Leads air from a robot vacuum's filter to its suction fan. Datum: fan axis, on the deck; x left, y rear, z up, mm.
- Filter: 108 x 36, upright, centred at x 7, z 27. The back of its frame is at y -43.5, and a 3 mm foam gasket goes between it and the duct.
- Fan: ⌀64 casing, underside at z 19, 155 g. It sits in a rubber cradle that rests on the duct at z 17, with a ⌀30 spigot on the axis.
- The deck is flat under the duct's walls and may close the duct from below. A rib on it, 3 high, locates the duct: it follows the inside of the channel's wall, 0.2 off, from y -20 to the rear.
- Two screw columns, radius 5, stand at (±34, -21).
- Roof at z 51.5.
- Filtered air under suction; nothing may leak in.
- 100,000 a year.

The air must spread over the whole filter, then turn under the fan. The duct is therefore a tall, flat hood with a low channel behind it. The deck serves as its floor, which leaves a part open below that moulds easily; a slide forms the mouth. ABS at 1.7 mm is stiff enough and cheap, and its foot is sealed to the deck.

The mouth is 108 × 32 mm, with a rim all round for the gasket. The hood is 7.2 mm deep at its foot, since the fan's casing begins close behind. That makes the inside of the hood the tightest place, about 3.4 × 114 = 390 mm² just above the channel. It is the price of the short distance between filter and fan.

The channel is 80 mm wide at the hood and narrows to 46 mm, to pass between the screw columns. Its roof lies at z 17 and has a 30 mm hole for the cradle's spigot.

The model, in build123d:

```python
"""Inlet duct. The origin lies 108 ahead of the fan's axis and 28 below the deck's top."""

from build123d import *

DRAFT = 1
DEEP_DRAFT = 0.6
THIN_BLEND = 0.8
SIDES = (1, -1)  # left, right
DECK_TOP = 28
FILTER_SIZE = (108, 36)
FILTER_AT = (7, 55)
FAN_AT = (0, 108)
DUCT_Y = 66.3
HOOD_BACK = 73.5
DUCT_TOP = 45


def disc(d, *spots):
    with BuildSketch() as sketch:
        with Locations(*(spots or [(0, 0)])):
            Circle(d / 2)
    return sketch.sketch


def tab(width, depth, *spots, r=0):
    """Rectangles about their centres; a spot is a point or a location."""
    with BuildSketch() as sketch:
        with Locations(*(spots or [(0, 0)])):
            if r:
                RectangleRounded(width, depth, r)
            else:
                Rectangle(width, depth)
    return sketch.sketch


def oblong(x0, x1, y0, y1, r=0, grow=0):
    return tab(abs(x1 - x0) + 2 * grow, abs(y1 - y0) + 2 * grow, ((x0 + x1) / 2, (y0 + y1) / 2), r=r)


def outline(points):
    """A polygon; a third number rounds that corner."""
    with BuildSketch() as sketch:
        Polygon(*[p[:2] for p in points], align=None)
        for x, y, r in (p for p in points if len(p) == 3):
            fillet(sketch.vertices().sort_by_distance((x, y, 0))[0], r)
    face = sketch.face()
    return Sketch([face if face.normal_at().Z > 0 else -face])


def level(piece, z):
    """Its flat faces at that height."""
    return piece.faces().filter_by(Plane.XY).filter_by_position(Axis.Z, z - 0.01, z + 0.01)


def prism(sketch, start, end, lean=DRAFT, on=Plane.XY, r=0):
    """The sketch extruded from start to end, its sides drafted by lean toward the end, whose edges r rounds."""
    solids = []
    for face in sketch.faces():
        with BuildPart() as block:
            extrude(Pos(Z=start) * face, amount=abs(end - start), dir=(0, 0, end - start))
            if lean:
                sides = [f for f in block.faces() if abs(f.normal_at().Z) < 0.5]
                draft(sides, Plane((0, 0, start), z_dir=(0, 0, end - start)), lean)
            if r:
                fillet(level(block, end).edges(), r)
        solids += (on.location * block.part).solids()
    return Part(solids)


def pad(*sizes, **options):
    add(prism(*sizes, **options))


def pocket(*sizes, **options):
    add(prism(*sizes, **options), mode=Mode.SUBTRACT)


def holes(d, spots, start, end, on=Plane.XY):
    pocket(disc(d, *spots), start, end, 0, on)


ALONG_Y = Plane.XZ  # sketch in (x, z), extrude along -y


def duct_plan(grow=0):
    """The low part of the inlet duct, which leads from the hood to the fan's eye."""
    front, side, back = DUCT_Y + 1 - grow, 23 + grow, FAN_AT[1] + 23 + grow
    half = [(40 + grow, front), (40 + grow, HOOD_BACK - 1 + grow), (side, 84 + grow / 2, 4), (side, back, 20 + grow)]
    return outline([(way * x, *rest) for way in SIDES for x, *rest in half[::way]])


def hood(inset):
    with BuildPart() as body:
        (width, height), (x, z) = FILTER_SIZE, FILTER_AT
        r = THIN_BLEND if inset else 0
        pad(oblong(x - width / 2 - 5, x + width / 2 + 5, DUCT_Y, HOOD_BACK, 1.8 * r, -inset), DECK_TOP, z + height / 2 + 3 - inset, DEEP_DRAFT, r=r)
        pad(duct_plan(-inset), DECK_TOP, DUCT_TOP - inset, DEEP_DRAFT, r=r)
        fillet(level(body, DUCT_TOP - inset).edges().filter_by(Axis.X).sort_by(Axis.Y)[0], THIN_BLEND)
    return body.part


with BuildPart() as duct:
    add(hood(0))
    add(hood(1.7), mode=Mode.SUBTRACT)
    holes(30, [FAN_AT], DUCT_TOP - 2, DUCT_TOP)
    pocket(tab(FILTER_SIZE[0], FILTER_SIZE[1] - 4, FILTER_AT, r=2), -DUCT_Y + 1, -DUCT_Y - 2.5, 0, ALONG_Y)

result = duct.part
```
